Design the iron that carries one row of magnets in a servo motor's rotor. Two identical rows sit end to end on the shaft, so 60,000 are needed a year.

The shaft's seat is 24.03 mm across. Both rows together fill 58 mm between two end rings. Eight arc magnets go round each row, evenly spaced. Each spans 40°, is 28.8 long, has an inner radius of 18.52 with 0.02 of glue under it, and is 1.8 thick at its edges. They must find their angles without a fixture for each magnet.

The iron closes the magnetic path between neighbouring poles. The magnets work at about 0.9 T, and the field in this part hardly changes as it turns. Each row passes half of the motor's 7.2 N m peak to the shaft, in both directions, and must never slip, because the feedback angle depends on it.

Since the field hardly changes in this iron, it need not be laminated. A solid ring pressed from iron powder and sintered gets its spacing ribs straight from the die, and only the bore is ground.

The ring is 37 mm outside and 29 long, half of the 58. Its wall is 6.5 mm. Half a pole's flux passes through it: 0.9 × 12.9 / 2 / 6.5 = 0.9 T, well below saturation, even without the shaft's help.

Eight ribs, 1.5 wide and 0.6 high, stand between the magnets. The 5° gap there is 1.62 mm, so each magnet has about 0.06 of play at either side.

The 24.00 bore is pressed on the 24.03 seat. At about 55 MPa and a friction of 0.1 it holds 0.1 × 55 × π × 24² / 2 × 28 = 140 N m, against 3.6 N m, so no key is needed. Chamfers of 0.5 lead the bore on.

CAD program (CadQuery, mm):

```python
"""Rotor core. Back iron of one row of magnets, with ribs that space them"""

import cadquery as cq

LEAD_IN = 0.5
SHEETS = 116
SHEET_T = 0.5
STACK_L = SHEETS * SHEET_T
CORE_SEAT_D = 24
POLES = 8
ROWS = 2
CORE_D, CORE_L, CORE_RIB_W, CORE_RIB_H = 37, STACK_L / ROWS, 1.5, 0.6

ribs = (
    cq.Workplane("XY")
    .polarArray(CORE_D / 2, 180 / POLES, 360, POLES)
    .rect(2 * CORE_RIB_H, CORE_RIB_W)
    .extrude(CORE_L)
)

core = (
    cq.Workplane("XY")
    .circle(CORE_D / 2)
    .extrude(CORE_L)
    .union(ribs)
    .cut(cq.Workplane("XY").circle(CORE_SEAT_D / 2).extrude(CORE_L))
    .edges(cq.selectors.RadiusNthSelector(0))
    .chamfer(LEAD_IN)
)

result = core
```
